- Base of a unit that folds one carton flap. It holds a shaft's bearing block, a stop block and the post of an air cylinder.
- Datum: the shaft's axis; x toward the carton, y along the cylinder.
- Bearing block: 36 square, four M4 screws on a 27 square. The shaft's end needs a free hole below it.
- Stop block: two M4 screws at x = -28 and -6, y = 42.
- Post: M8 stud at x = -16.7, y = 198. The cylinder pulls post and shaft together with up to 211 N, 62 mm above the base.
- Mounting: M6 screws at x = 3, y = 85 and 145. Two of the four units also go on 5 mm dowels at x = -12, y = 80 and 180, whose pitch may be 0.13 mm out.
- Two units are mirror images. Keep below x = 28. 120 a year.

The base must hold threads and resist bending while staying flat, so it is 8 mm S235 plate, 54 x 231 mm, laser-cut and zinc-plated. In steel, 8 mm is a full thread depth for M4 and M8.

The cylinder bends it with 211 x 66 = 13,900 N mm. Across the two holes near y = 80, about 42 mm of width is left, so the stress is near 31 MPa.

Every hole goes right through. The mirrored units use the same plate turned over, and one piece serves all four.

Two round dowel holes would jam when the pitch is 0.13 mm out. Only the one nearer the shaft is round, and it places the base. The far one is a milled slot, 5.05 mm wide with 2 mm of travel along y, which just sets the direction. The laser can't hold these fits, so both are machined after cutting. A 22 mm hole clears the shaft's end.

CAD program (CadQuery, mm):

```python
"""Folder base."""

from math import cos, radians
import cadquery as cq

CLEAR = {3: 3.4, 4: 4.5, 5: 5.5, 6: 6.6, 8: 9, 10: 11, 12: 13}  # ISO 273 clearance holes
DOWEL = (5, 16)
BLOCK_HOLES = [(x, y) for x in (-13.5, 13.5) for y in (-13.5, 13.5)]
FOLD_RANGE = 100
CRANK_R = 26
FOLDER_BASE, FOLDER_THICK, FOLDER_BOLTS = ((-36, 18), (-18, 213)), 8, [(3, 85), (3, 145)]
FOLDER_DOWELS = [(-12, 80), (-12, 180)]  # locate the two folders that are not set for the carton's size
DOWEL_SLOT = (DOWEL[0] + 0.05, 2)  # width and travel; the dowel nearer the shaft places the base, the far one only aims it
PIVOT = (CRANK_R * cos(radians(180 + FOLD_RANGE / 2)), 198)  # 178 from pin to pin when drawn in, and 218 when out
STOP_AT_XY = (-17, 42)
STOP_BOLTS = [(STOP_AT_XY[0] + x, STOP_AT_XY[1]) for x in (-11, 11)]

(x0, x1), (y0, y1) = FOLDER_BASE
slot_width, slot_travel = DOWEL_SLOT

# Holes; those of 4 and 8 are tapped M4 and M8, and the others are plain.
result = (
    cq.Workplane("XY")
    .box(x1 - x0, y1 - y0, FOLDER_THICK, centered=False)
    .translate((x0, y0, 0))
    .edges("|Z")
    .fillet(3)
    .faces(">Z")
    .workplane(origin=(0, 0, 0))
    .pushPoints([(0, 0)])
    .hole(22)
    .pushPoints(BLOCK_HOLES)
    .hole(4)
    .pushPoints(FOLDER_BOLTS)
    .hole(CLEAR[6])
    .pushPoints(FOLDER_DOWELS[:1])
    .hole(DOWEL[0])
    .pushPoints(FOLDER_DOWELS[1:])
    .slot2D(slot_travel + slot_width, slot_width, 90)
    .cutBlind(-FOLDER_THICK)
    .pushPoints(STOP_BOLTS)
    .hole(4)
    .pushPoints([PIVOT])
    .hole(8)
)
```
